The outer half of a track sprocket, visible from the side of the robot. Zero is the rail's outer face, counting outward along the axis.

At 24.3 it butts against the inner half, which offers a 10 mm square spigot, 6 mm high, with 2 mm corners and 0.6 degrees of draft a side. Its 20 teeth stand with one facing each flat of the square. A 7 mm brass nose runs through the middle and ends at 33, tapped M4 for a cap screw with a 9 mm washer.

The links have 8 mm pitch. Their plates end at 43.8, while the 3.4 mm knuckles go on to 47.5; your teeth work between those knuckle ends. Link horns pass between 19.4 and 31.2, down to 19 mm from the axis. Stall torque is 0.47 N m, both ways. Stay inside 50. We'll need 8,000 a year.

Twenty teeth must match the inner row, so they stand on the same 51.1 mm pin circle, with one facing each flat of the square. They are 2.2 mm thick and begin at 44.4, 0.6 mm clear of the link plates. ABS, moulded, gives teeth, spokes and hub in one shot.

The square socket is 0.08 mm smaller than the spigot, a press fit that takes out play when the drive reverses. A 0.4 mm chamfer leads it on.

The hub is about 16 mm across where the horns pass and widens to a 22 mm boss at the face. An 11 mm hole runs down the boss to a seat at 33, level with the end of the brass nose. The washer fits in it and closes on brass instead of crushing the hub. Ten spokes with a slightly curved front join boss and rim, open between so the core can form the windows. The ring also carries twenty small studs. Everything ends at 47.4.

The part in FreeCAD (millimetres):

```python
"""Outer sprocket."""

import math

import FreeCAD as App
import Part
from FreeCAD import Vector

WALL, ROOT_ROUND, DRAFT, FIT_DRAFT = 2, 0.7, 1, 0.6  # of the mouldings; the drafts in degrees
LEAD_IN = 0.4  # chamfer where one piece enters another
TRACK_GAP = 2.5
PLATE_END = 41.3
TEETH, SPOKES = 20, 10
TIP_R, ROOT_R, TOOTH_ROOT, TOOTH_TIP, TOOTH_ROUND, TOOTH_T = 27.5, 23.7, 4.1, 1.4, 0.6, 2.2
RING_Z = TRACK_GAP + PLATE_END + 0.6  # back of the outer teeth
RING_FACE = RING_Z + TOOTH_T
DRUM_R0, DRUM_R1, DRUM_Z0, DRUM_LIP = 18.2, 20.4, 42, 0.8
RIVET_R, RIVET_D, RIVET_H = 22, 1.2, 0.4
BOSS_D, BOSS_Z, BOSS_HOLE = 22, 42.5, 11
SPOKE_W, SPOKE_FOOT, SPOKE_SAG, SPOKE_SINK = 1.8, 34, 0.8, 0.3
TUBE_D = 16.5
SPIGOT, SPIGOT_H, SPIGOT_R, SPIGOT_PRESS = 10, 6, 2, 0.08  # the square on which the sprocket's halves are pressed together
HEX_Z1 = 22
NOSE_BORE = 7.1
JOINT_Z = HEX_Z1 + 2.3  # where the sprocket's halves meet
SEAT_Z = JOINT_Z + SPIGOT_H + 2.7  # end of the nose: the centre screw draws its washer down on brass, not on plastic
ORIGIN, UP = Vector(0, 0, 0), Vector(0, 0, 1)


def lean(height, angle=DRAFT):
    """How far a drafted wall moves over that height."""
    return height * math.tan(math.radians(angle))


def outline(*corners):
    """Closed wire in XY from (x, y) corners; a third number rounds that corner."""
    points = [Vector(corner[0], corner[1], 0) for corner in corners]
    pieces = []  # each corner's points: one if sharp, three on the arc if round
    for i, corner in enumerate(corners):
        p = points[i]
        if len(corner) < 3:
            pieces.append([p])
            continue
        radius = corner[2]
        before = (points[i - 1] - p).normalize()
        after = (points[(i + 1) % len(points)] - p).normalize()
        half = before.getAngle(after) / 2
        reach = radius / math.tan(half)
        middle = p + (before + after).normalize() * (radius / math.sin(half) - radius)
        pieces.append([p + before * reach, middle, p + after * reach])
    edges = []
    for i, piece in enumerate(pieces):
        if len(piece) == 3:
            edges.append(Part.Arc(*piece).toShape())
        edges.append(Part.LineSegment(piece[-1], pieces[(i + 1) % len(pieces)][0]).toShape())
    return Part.Wire(edges)


def turned(*points):
    """Round piece from the (radius, z) corners of its half section; a third number rounds that corner."""
    half = Part.Face(outline(*points)).rotated(ORIGIN, Vector(1, 0, 0), 90)
    return half.revolve(ORIGIN, UP, 360)


def toothed_ring(bore_r):
    """The links' knuckles seat between the teeth."""
    foot = ROOT_R - 0.3
    profile = outline((foot, -TOOTH_ROOT / 2), (TIP_R, -TOOTH_TIP / 2, TOOTH_ROUND),
                      (TIP_R, TOOTH_TIP / 2, TOOTH_ROUND), (foot, TOOTH_ROOT / 2))
    tooth = Part.Face(profile).extrude(Vector(0, 0, TOOTH_T))
    teeth = [tooth.rotated(ORIGIN, UP, i * 360 / TEETH) for i in range(TEETH)]
    ring = Part.makeCylinder(ROOT_R, TOOTH_T).multiFuse(teeth)
    return ring.cut(Part.makeCylinder(bore_r, TOOTH_T)).removeSplitter()


def spoke_ends():
    """The two ends of an outer spoke's curved front, each sunk into hub or rim."""
    return (Vector(BOSS_D / 2 - SPOKE_SINK, 0, BOSS_Z - SPOKE_SINK),
            Vector(DRUM_R0 + SPOKE_SINK, 0, RING_FACE))


def socket_outline(inset, z):
    """Rounded square of the socket, drawn in by the inset."""
    half = (SPIGOT - SPIGOT_PRESS) / 2 - inset
    radius = SPIGOT_R - SPIGOT_PRESS / 2 - inset
    square = outline((-half, -half, radius), (half, -half, radius), (half, half, radius), (-half, half, radius))
    return square.translated(Vector(0, 0, z))


tube, back, (low, high) = TUBE_D / 2, BOSS_Z - WALL, spoke_ends()

# the dish that the spokes are cut from
chord = high - low
sag = (low + high) * 0.5 + Vector(chord.z, 0, -chord.x).normalize() * SPOKE_SAG
front = Part.Arc(low, sag, high).toShape()
rest = Part.makePolygon([high, Vector(high.x, 0, DRUM_Z0), Vector(tube - 1, 0, SPOKE_FOOT), Vector(tube - 1, 0, low.z), low])
dish = Part.Face(Part.Wire([front] + rest.Edges)).revolve(ORIGIN, UP, 360)

# drafted blades, 1 mm higher and deeper than the dish
blade_top, blade_foot = RING_FACE + 1, SPOKE_FOOT - 1
top_y = SPOKE_W / 2 + lean(blade_top - RING_FACE)
foot_y = SPOKE_W / 2 - lean(RING_FACE - blade_foot)
blade_x = tube - WALL
blade = Part.Face(Part.makePolygon([
    Vector(blade_x, -foot_y, blade_foot), Vector(blade_x, foot_y, blade_foot),
    Vector(blade_x, top_y, blade_top), Vector(blade_x, -top_y, blade_top),
    Vector(blade_x, -foot_y, blade_foot),
])).extrude(Vector(DRUM_R0 - tube + 2 * WALL, 0, 0))
blades = [blade.rotated(ORIGIN, UP, 90 + i * 360 / SPOKES) for i in range(SPOKES)]
spokes = dish.common(Part.makeCompound(blades))

hub = turned((NOSE_BORE / 2 + lean(SEAT_Z - JOINT_Z, FIT_DRAFT), JOINT_Z), (tube - lean(back - JOINT_Z), JOINT_Z),
             (tube, back, ROOT_ROUND), (BOSS_D / 2 - lean(WALL), back), (BOSS_D / 2, BOSS_Z),
             (BOSS_HOLE / 2, BOSS_Z), (BOSS_HOLE / 2 - lean(BOSS_Z - SEAT_Z), SEAT_Z, ROOT_ROUND), (NOSE_BORE / 2, SEAT_Z))
rim = turned((DRUM_R0 + lean(RING_FACE - DRUM_Z0), DRUM_Z0), (DRUM_R1, DRUM_Z0), (DRUM_R1, RING_FACE),
             (DRUM_R1 - DRUM_LIP / 2, RING_FACE + DRUM_LIP), (DRUM_R0 + DRUM_LIP / 2, RING_FACE + DRUM_LIP),
             (DRUM_R0, RING_FACE + DRUM_LIP / 2))
ring = toothed_ring(DRUM_R1 - 1).translated(Vector(0, 0, RING_Z))
rivet = Part.makeCone(RIVET_D / 2, RIVET_D / 2 - RIVET_H / 2, RIVET_H, Vector(RIVET_R, 0, RING_FACE))
rivets = [rivet.rotated(ORIGIN, UP, i * 360 / TEETH) for i in range(TEETH)]
wheel = hub.multiFuse(spokes.Solids + [rim, ring] + rivets).removeSplitter()

# square socket: both rows of teeth are in phase whichever way it goes on
socket = Part.makeLoft([socket_outline(0, JOINT_Z), socket_outline(lean(SPIGOT_H, FIT_DRAFT), JOINT_Z + SPIGOT_H)], True, True)
wheel = wheel.cut(socket).removeSplitter()
mouth = [e for e in wheel.Edges if abs(e.CenterOfMass.z - JOINT_Z) < 1e-4 and e.Length < SPIGOT]
wheel = wheel.makeChamfer(LEAD_IN, mouth)

result = wheel
Part.show(result)
```
